A pool cleaner's pump blows upward into a barrel, and this valve sends the water out of the top, the left or the right. Datum: the barrel's horizontal axis, and the inner face of its front wall.

The barrel's upper half has a 51.5 mm radius and is 72 mm long. Its end walls are 2.5 mm thick, with 11.3 mm bearings on the axis, split at axis height; the upper half lifts off. The floor is 32.5 mm below the axis; the pump's ring, 67 mm across and 18 mm high, stands on it, centred 36 mm along. Side ducts open on both sides from the axis to 27 mm above it. The top port is 33 mm wide, from 8 to 68 mm along.

A servo turns the valve by a 25-tooth spline, 5.9 mm across, lying 3.0 to 6.8 mm in front of the datum wall. It is rated 0.4 N m and stalls at 1 N m. Pressure is 0.1 bar, the barrel is ABS and the water chlorinated. 40,000 a year.

An arched hood about the barrel's own axis lets the pressure act through the bearings, so the servo fights friction only: 10 kPa on about 7,000 mm² is 70 N, and 70 × 0.2 × 5.5 mm is 0.08 N m.

The hood has a radius of 50.5 mm and 2.2 mm walls. That leaves 1 mm to the barrel, so grit does not jam it, at the price of a little leakage. Its crown has an opening that matches the top port. Upright, the sides cover both ducts. The ducts reach 32° above the axis, and each port edge lies about 19° off centre, so a swing of 39° opens one duct fully and shuts the top. The dipping edge then still clears the floor by 0.7 mm.

Acetal slides well on ABS without grease. Both 11 mm journals are moulded on. The front one is cored with the servo's spline, a trace undersize so it grips; the rear one is hollow to keep the wall even.

The part in CadQuery (millimetres):

```python
"""Jet diverter.

x across, y rearward, z up. The barrel's axis lies at x = 0, z = 185, and the inner face of its front wall at y = 36.
"""

from math import cos, radians, sin
import cadquery as cq

WALL = 2.5
DRAFT = 1
FIT_DRAFT = 0.6  # on the hood's end walls and the round bores in its journals
JET_Z = 185
BARREL_R = 51.5
BARREL_Y = (36, 108)
SERVO_Y = 17.6


def polar(radius, angle):
    return radius * cos(radians(angle)), radius * sin(radians(angle))


def peg(d, z0, z1, draft=FIT_DRAFT):
    """A round boss or hole, d across at z0, narrowing by the draft toward z1."""
    return cq.Workplane(JET_PLANE).workplane(offset=z0).circle(d / 2).extrude(z1 - z0, taper=draft)


JET_PLANE = cq.Plane((0, 0, JET_Z), (-1, 0, 0), (0, 1, 0))  # z runs rearward along the diverter's axis
JOURNAL_D = 11
SERVO_UP = 10
SPLINE_D, SPLINE_Y = 5.9, (SERVO_Y + SERVO_UP + 1.6, SERVO_Y + SERVO_UP + 5.4)  # 25-tooth servo spline


def hood(wall):
    r, (y0, y1) = BARREL_R - 1 - wall, BARREL_Y
    ends = (
        cq.Workplane("XY", origin=(0, (y0 + y1) / 2, JET_Z))
        .rect(120, y1 - y0 - 2 * (0.9 + wall))
        .extrude(60, taper=FIT_DRAFT)
    )
    return peg(2 * r, 0, 150, 0).intersect(ends)


def spline(z0, z1, grow=0):
    points = [polar(SPLINE_D / 2 + grow - 0.3 * (k % 2), 7.2 * k) for k in range(50)]
    return cq.Workplane(JET_PLANE).workplane(offset=z0).polyline(points).close().extrude(z1 - z0)


def make_jet_diverter():
    """An arched hood: upright it covers both side ducts, rocked it uncovers one."""
    y0, y1 = BARREL_Y
    hollow = hood(2.2).edges("not #Z").fillet(1.1)
    top_port = (
        cq.Workplane("XY", origin=(0, 74, JET_Z + 55))
        .placeSketch(cq.Sketch().rect(33, 60).vertices().fillet(2))
        .extrude(-15, taper=DRAFT)
    )
    return (
        hood(0)
        .cut(hollow)
        .union(peg(JOURNAL_D, SPLINE_Y[0] + 0.8, y0 + 3, 0))
        .union(peg(JOURNAL_D, y1 - 3, y1 + WALL + 0.5, 0))
        .cut(spline(SPLINE_Y[0], SPLINE_Y[1] + 0.2, -0.02))
        .cut(peg(5, SPLINE_Y[1], y0 + 1))
        .cut(peg(6, y1 + WALL + 0.5, y1 - 1))
        .cut(top_port)
    )


result = make_jet_diverter()
```
